A steel wall stands round a heated aluminium plate and must hold spilt water on it. This part closes the joint between them.
- The plate has a rectangular groove, 3.2 mm wide and 3.2 mm deep. Its centre line measures 158.5 x 197.5 mm.
- Each groove corner opens into a round pocket 6.4 mm in diameter, centred on the corner of that line.
- The wall's edge is 1.52 mm thick, follows the centre line and stops 2.1 mm above the groove's floor.
- The wall must touch no metal, and the closing force should stay near 100 N all round.
- Water stands up to 26 mm deep. The plate runs at 120 °C and is wiped with ethanol.
- The part is laid in by hand and must stay in place while the plate is fitted.
- Quantity: 1,500 a year.

A continuous ring has no joint to leak, so the seal is die cut in one piece from sheet. Closed-cell silicone sponge withstands 120 °C and yields under a light load, where solid rubber would push the wall and plate apart.

The sheet is 3 mm thick. With 2.1 mm left under the wall, it is squeezed 0.9 mm, or 30%. The wall's edge bears on about 712 x 1.52 = 1,080 mm², so 100 N gives roughly 0.09 MPa, far above the 0.0003 MPa of 26 mm of water.

The strip is 3.6 mm wide, so the groove squeezes the sponge by 0.2 mm each side; it is pressed in by hand, without stretching. Round spots of 6.8 mm diameter fill the corner pockets with the same squeeze, so the seal continues under the wall's corners and is located there. The plate is fitted upside down, and a 3 mm strip, with 0.1 mm of play each side, would fall out under its own weight of about 2 g. Whether the wider strip stays in while the plate is fitted is to be tested. The side squeeze may also raise the closing force a little, so that is to be measured in the same test.

The part in FreeCAD (millimetres):

```python
"""Floor seal."""

import FreeCAD as App
import Part
from FreeCAD import Vector

SHEET = 1.52
WELL_W = 154
WELL_L = 193
SETBACK = 1.5  # from the edge of the 154 x 193 opening over the plate out to the wall's inner face
LINER_X, LINER_Y = WELL_W / 2 + SETBACK, WELL_L / 2 + SETBACK
SEAL_T = 3
GROOVE, CORNER_D = 3.2, 6.4  # the groove is as deep as wide; its corners leave room for the welds at the wall's corners
SEAL_GRIP = 0.2  # the seal is wider than the groove by this on each side, to stay in upside down
GROOVE_X, GROOVE_Y = LINER_X + SHEET / 2, LINER_Y + SHEET / 2


def block(x, y, height):
    """A block from z = 0, centred on the z axis, with half sides x and y."""
    return Part.makeBox(2 * x, 2 * y, height, Vector(-x, -y, 0))


def groove(height, inset=0):
    """The plate's groove, or the seal in it."""
    half = GROOVE / 2 - inset
    ring = block(GROOVE_X + half, GROOVE_Y + half, height).cut(
        block(GROOVE_X - half, GROOVE_Y - half, height)
    )
    left = [
        Part.makeCylinder(CORNER_D / 2 - inset, height, Vector(-GROOVE_X, y, 0))
        for y in (-GROOVE_Y, GROOVE_Y)
    ]
    # turned, not moved, so that the cylinders' seams lie inside the ring
    right = [corner.rotated(Vector(0, 0, 0), Vector(0, 0, 1), 180) for corner in left]
    return ring.multiFuse(left + right).removeSplitter()


result = groove(SEAL_T, -SEAL_GRIP)
Part.show(result)
```
